- Joins a ball nut to a hollow rod inside an electric cylinder, and guides both. 180 a year.
- Datum: the lower face and the screw's axis.
- Barrel: 44 mm bore, with a keyway 6.3 mm wide that reaches 24.5 mm from the axis. Its M5 grease port lies a quarter turn clockwise from the keyway, seen from above, and is level with the ball nut's grease hole at 20 mm of stroke.
- Ball nut: 32.5 mm body, its shoulder 22 mm above the datum, then an M26 × 1.5 nose 12 mm long. Its grease hole lies at 7 mm, at any angle.
- Rod: M22 × 1 outside, 17 mm bore. The 16 mm screw and its 16.8 mm tip guide run up into it.
- To be carried: two guide strips 8 × 1.5 mm, a magnet band 5 × 1.25 mm centred at 47.5 mm, and an acetal guide block 16 × 6 × 6 mm for the keyway.
- Length: up to 70 mm.
- Loads: 1,350 N both ways; 1.27 N m of torque.
- Greased, in a closed barrel.

Nut and rod must share one axis, or the screw rubs in the rod. Both threads, their shoulders and the strip grooves therefore sit on one turned body of 6061, with the nut's thread and the grooves cut in one chucking.

The body is 43.4 mm across and stays 0.3 mm off the bore, so only the plastic strips touch it. They lie 35 mm apart, centre to centre, on a length of 60 mm, which holds the rod in line. The magnet shares the upper strip's groove and ends flush with the body.

The screw's torque would turn the piston. A milled pocket, 3.5 mm deep and 0.06 mm tight, holds the guide block, which takes about 1.27 / 0.023 = 55 N in the keyway.

The rod seats on a shoulder at 45 mm and has 13 mm of thread. A ring groove round the nut, with a 3 mm hole to the outside, feeds grease however the nut is turned.

The part in build123d (millimetres):

```python
"""Piston."""

from build123d import *

LEAD_IN = 0.5
BORE = 44
PORT_D = 3
NUT_PORT_AT = 7
NUT_GREASE_RING = (35, 4)
NUT_L = 42
NOSE_THREAD = 26
NOSE_L = 12
NUT_PROUD = 8
PISTON_D, PISTON_L, SKIRT_BORE, ROD_SEAT = 43.4, 60, 33, 45
BAND_D, BAND_W, BANDS_AT, MAGNET_W, MAGNET_AT = 40.9, 8, (15, 50), 5, 45
SLIDER_W, SLIDER_L, SLIDER_H, SLIDER_AT, SLIDER_FLOOR, SLIDER_PRESS = 6, 16, 6, 33, 18.2, 0.06
ROD_D = 22
ROD_BORE = 17
ON_FLOOR = (Align.CENTER, Align.CENTER, Align.MIN)


def half_section(steps):
    """A half section about Z through (diameter, z) points."""
    with BuildSketch(Plane.XZ) as section:
        Polygon(*[(d / 2, z) for d, z in steps], align=None)
    return section.sketch


def turned(steps):
    with BuildPart() as part:
        revolve(half_section(steps), Axis.Z)
    return part.part


def ring(outside, bore, height):
    return turned([(bore, 0), (outside, 0), (outside, height), (bore, height)])


PISTON_GROOVES = [(BANDS_AT[0], BAND_W), (MAGNET_AT, MAGNET_W + BAND_W)]  # the magnet shares the upper band's groove
PISTON_RELIEF, NOSE_RELIEF = (ROD_D + 0.4, 2), (NOSE_THREAD + 0.4, 2.5)
SKIRT_L, NOSE_END = NUT_L - NOSE_L - NUT_PROUD, NUT_L - NUT_PROUD

floor = NOSE_END + NOSE_RELIEF[1]
with BuildPart() as piston:
    revolve(half_section([
        (SKIRT_BORE + 2 * LEAD_IN, 0), (PISTON_D - 2 * LEAD_IN, 0), (PISTON_D, LEAD_IN), (PISTON_D, PISTON_L - LEAD_IN), (PISTON_D - 2 * LEAD_IN, PISTON_L),
        (ROD_D, PISTON_L), (ROD_D, ROD_SEAT + PISTON_RELIEF[1]), (PISTON_RELIEF[0], ROD_SEAT + PISTON_RELIEF[1]), (PISTON_RELIEF[0], ROD_SEAT),
        (ROD_BORE, ROD_SEAT), (ROD_BORE, floor), (NOSE_RELIEF[0], floor), (NOSE_RELIEF[0], NOSE_END), (NOSE_THREAD, NOSE_END), (NOSE_THREAD, SKIRT_L),
        (SKIRT_BORE, SKIRT_L), (SKIRT_BORE, LEAD_IN)]), Axis.Z)
    for at, width in PISTON_GROOVES:
        with Locations((0, 0, at)):
            add(ring(BORE, BAND_D, width), mode=Mode.SUBTRACT)
    with BuildSketch(Plane.YZ.offset(-SLIDER_FLOOR)):
        with Locations((0, SLIDER_AT)):
            SlotOverall(SLIDER_L - SLIDER_PRESS, SLIDER_W - SLIDER_PRESS, rotation=90)
    extrude(amount=-SLIDER_H, mode=Mode.SUBTRACT)
    with Locations((0, 0, NUT_PORT_AT)):
        Cylinder(NUT_GREASE_RING[0] / 2, NUT_GREASE_RING[1], mode=Mode.SUBTRACT)
    with Locations(Pos(0, 0, NUT_PORT_AT) * Rot(-90, 0, 0)):
        Cylinder(PORT_D / 2, PISTON_D, align=ON_FLOOR, mode=Mode.SUBTRACT)

result = piston.part
```
